Filtered air enters a work space through its rear wall. This part is that wall: it spreads the air over the full section and guards the filter's pleats.

Datum: centre of the work space's section; z = 0 at the ends of four mounting posts, z toward the user.

- Section: 490 x 490 mm, between coated and stainless surfaces.
- Posts: M4 threads at x = ±154, y = 192.5 and -220.5.
- Filter: face at z = -17.4, open area 440 x 425, centred 14 mm below the datum.
- Air: 390 m3/h, with a loss of 10 Pa at most.
- Nothing thicker than 5 mm should reach the pleats.
- It goes in through the front, tilted, and is wiped with alcohol under ultraviolet.
- 1,000 a year.

The filter's open area is smaller than the wall, so the sheet must hold the air back a little and let it spread behind. I choose 3.5 mm holes in staggered columns at 7 mm pitch. There are 4,687 of them, which opens 19% of the sheet. The air passes at 0.108 / 0.045 = 2.4 m/s, a head of 3.5 Pa; I expect a loss of about 5 Pa, to be measured.

A flat sheet of 1.2 mm DC01 steel, 486 x 484 mm, leaves 2 to 3 mm all round for tilting it in. The hole grid is regular, so a turret press punches many holes at a stroke, much quicker than cutting each by laser. Webs of 3.5 mm keep the sheet sound between hits.

Around each of the four 4.5 mm screw holes a patch stays unpunched, so that the screw head has solid metal under it. The sheet is powder coated.

The part in build123d (millimetres):

```python
"""Diffuser."""

from build123d import *

T = 1.21  # 18 gauge sheet
DIFFUSER_W = 486
DIFFUSER_H = 484
VENT_D, VENT_PITCH, VENT_COUNT = 3.5, 7, 69
PATCH_W, PATCH_H, PATCH_X, PATCH_Z = 45, 12, 154, 206.5  # about the filter's middle
FILTER_DROP = 14
SIDES = (-1, 1)
PATCHES = [(s * PATCH_X, k * PATCH_Z - FILTER_DROP) for s in SIDES for k in SIDES]


def vent_centres():
    """Staggered columns of holes, left out at the four screw patches."""
    centres = []
    for column in range(VENT_COUNT):
        rows = VENT_COUNT - column % 2
        centres += [((column - (VENT_COUNT - 1) / 2) * VENT_PITCH, (row - (rows - 1) / 2) * VENT_PITCH) for row in range(rows)]
    return [(x, y) for x, y in centres if all(abs(x - u) > PATCH_W / 2 or abs(y - v) > PATCH_H / 2 for u, v in PATCHES)]


with BuildSketch() as blank:
    Rectangle(DIFFUSER_W, DIFFUSER_H)
vents = [Wire.make_circle(VENT_D / 2, Plane(at)) for at in vent_centres()]
screw_holes = [Wire.make_circle(4.5 / 2, Plane(at)) for at in PATCHES]
with BuildPart() as diffuser:
    extrude(Face(blank.wire(), vents + screw_holes), amount=T, clean=False)

result = diffuser.part
```
